A small gear motor lies inside a hollow drive wheel. This piece holds the motor and carries the wheel's rear end. Datum: the wheel's middle, z forward along the axle, v up, u sideways.

1. Motor: gearbox 12 × 10 mm, rear face at z 0.6. The can behind it is 12 mm across, 10 over two flats, 15 long. Torque 0.24 N m.
2. Ball bearing 15 × 21 × 4 at z −12.5 to −8.5, inner ring 16.9 mm outside, standing still; 42 N downward. An anvil must reach the outer ring from behind.
3. A clamp cup wedges over the front end: bore 14.3 mm at z 0.6, 14.6 at z −8.
4. Housing bosses end at z −14.6: 2 mm screws at u ±6.5, v −16; 1.9 mm pins at u ±6.8, v −8.5.
5. Two 1 mm leads run forward from the motor's rear, between the 27 mm tyre and a battery at v −19.5, and turn down between its two cells from z 1 on.
6. 100,000 a year.

One moulding has to be motor seat, axle and bracket, so it is glass-filled nylon, PA6-GF30.

The axle is a tube 14.8 mm across. Its bore follows the can, and the two flats take the motor's torque. The bore is tightest in the middle and opens by 0.6° each way, so two core pins can meet there. Behind the nose chamfer at least 1.1 mm of wall remains. The outside tapers slightly forward, and the clamp wedges on that taper.

Eight small ribs bring the bearing's seat to 14.96 mm, so the inner ring slides on with 0.04 mm of play. It stops at a 16.5 mm shoulder, which touches only the inner ring.

The flange is 1.6 mm thick and 19 mm wide, and ends 3.5 mm above the axle's centre line. That leaves the top and sides of the outer ring open to the anvil. Below, an open duct 5.8 mm wide takes the leads; its 1 mm roof keeps them off the tyre, with at least 0.5 mm to spare.

CAD program (FreeCAD, mm):

```python
"""Motor cradle."""

import math
import FreeCAD as App
import Part
from FreeCAD import Vector

DRAFT = 0.6
SLIP = 0.1  # the axle's radius at its root is this much under that of the bearing's bore
CLEAR_D = 2.2
PEG_D = 2  # locating pegs
WHEEL_L = 25
BEARING_BORE = 15
BEARING_W = 4
BEARING_RINGS = (16.9, 19.3)
CRUSH_D = 0.9
CRUSH_RIBS = 8
BEARING_PLAY = 0.04  # the inner ring, whose load stands still, slides onto the cradle's ribs
MOTOR_W, MOTOR_H, GEARBOX_L, CAN_L = 12, 10, 9, 15  # N20 gear motor
MOTOR_FACE = 9.6
CAN_GRIP = MOTOR_FACE - GEARBOX_L - CAN_L / 2
CRADLE_FACE, CRADLE_T, CRADLE_W = 13, 1.6, 19
CRADLE_SCREWS = [(s * 6.5, -16) for s in (-1, 1)]
CRADLE_PEGS = [(s * 6.8, -8.5) for s in (-1, 1)]
DUCT_W, DUCT_ROOF, DUCT_END, DUCT_T = 5.8, -15.2, 2, 1  # the motor's leads pass under the tyre in this duct


def around(middle, size):
    return middle - size / 2, middle + size / 2


def rib(tip, root, u, v, draft=DRAFT):
    """A rib, pad or pocket that spans u and v at its tip and widens by the draft toward its root."""
    sections = []
    for z in (tip, root):
        grow = abs(z - tip) * math.tan(math.radians(draft))
        x0, x1 = u[0] - grow, u[1] + grow
        y0, y1 = v[0] - grow, v[1] + grow
        corners = [(x0, y0), (x1, y0), (x1, y1), (x0, y1), (x0, y0)]
        sections.append(Part.makePolygon([Vector(x, y, z) for x, y in corners]))
    return Part.makeLoft(sections, True, True)


def turned(corners):
    """A round piece about z from its half section, (radius, z)."""
    points = [Vector(x, 0, z) for x, z in corners]
    face = Part.Face(Part.makePolygon(points + points[:1]))
    return face.revolve(Vector(0, 0, 0), Vector(0, 0, 1), 360)


def can_section(z, play=0):
    r, h = MOTOR_W / 2 + play, MOTOR_H / 2 + play
    x = math.sqrt(r**2 - h**2)
    a, b, c, d = Vector(-x, -h, z), Vector(x, -h, z), Vector(x, h, z), Vector(-x, h, z)
    return Part.Wire([
        Part.LineSegment(a, b).toShape(),
        Part.Arc(b, Vector(r, 0, z), c).toShape(),
        Part.LineSegment(c, d).toShape(),
        Part.Arc(d, Vector(-r, 0, z), a).toShape(),
    ])


def crush_ribs(tip, root, radius):
    """Ribs round z on this radius, which flatten where the moulding comes out tight."""
    post = Part.makeCylinder(CRUSH_D / 2, tip - root, Vector(radius, 0, root))
    return [post.rotated(Vector(0, 0, 0), Vector(0, 0, 1), (k + 0.5) * 360 / CRUSH_RIBS) for k in range(CRUSH_RIBS)]


def make_motor_cradle():
    """Its flange leaves three fifths of the bearing's outer ring free, for an anvil to back it when the wheel is pushed on."""
    nose, r, shoulder = MOTOR_FACE - GEARBOX_L, BEARING_BORE / 2 - SLIP, BEARING_RINGS[0] / 2 - 0.2
    bottom = CRADLE_SCREWS[0][1] - 2.8
    back = -CRADLE_FACE - CRADLE_T

    axle = turned([(0, nose), (r - 0.55, nose), (r - 0.18, nose - 0.4), (r, -WHEEL_L / 2), (shoulder, -WHEEL_L / 2), (shoulder + 0.05, -CRADLE_FACE), (0, -CRADLE_FACE)])
    ribs = crush_ribs(BEARING_W - WHEEL_L / 2 - 0.5, -WHEEL_L / 2, (BEARING_BORE - BEARING_PLAY - CRUSH_D) / 2)

    # flange
    flange = Part.makeBox(CRADLE_W, 3.5 - bottom, CRADLE_T, Vector(-CRADLE_W / 2, bottom, back))
    flange = flange.makeFillet(2.5, [e for e in flange.Edges if e.BoundBox.ZLength > CRADLE_T / 2])
    for places, d in ((CRADLE_SCREWS, CLEAR_D), (CRADLE_PEGS, PEG_D)):
        for x, y in places:
            flange = flange.cut(Part.makeCylinder(d / 2, CRADLE_T, Vector(x, y, back)))

    duct = rib(DUCT_END, -CRADLE_FACE, around(0, DUCT_W + 2 * DUCT_T), (bottom + 0.4, DUCT_ROOF + DUCT_T))
    cradle = axle.multiFuse(ribs + [flange, duct]).removeSplitter()
    cradle = cradle.cut(rib(DUCT_END, back, around(0, DUCT_W), (bottom - 1, DUCT_ROOF), -DRAFT))

    for way in (-1, 1):  # the can's seat is tightest in its middle
        middle = can_section(CAN_GRIP, 0.02)
        end = can_section(CAN_GRIP + way * CAN_L, 0.02 + CAN_L * math.tan(math.radians(DRAFT)))
        cradle = cradle.cut(Part.makeLoft([middle, end], True, True))
    return cradle


result = make_motor_cradle()
Part.show(result)
```
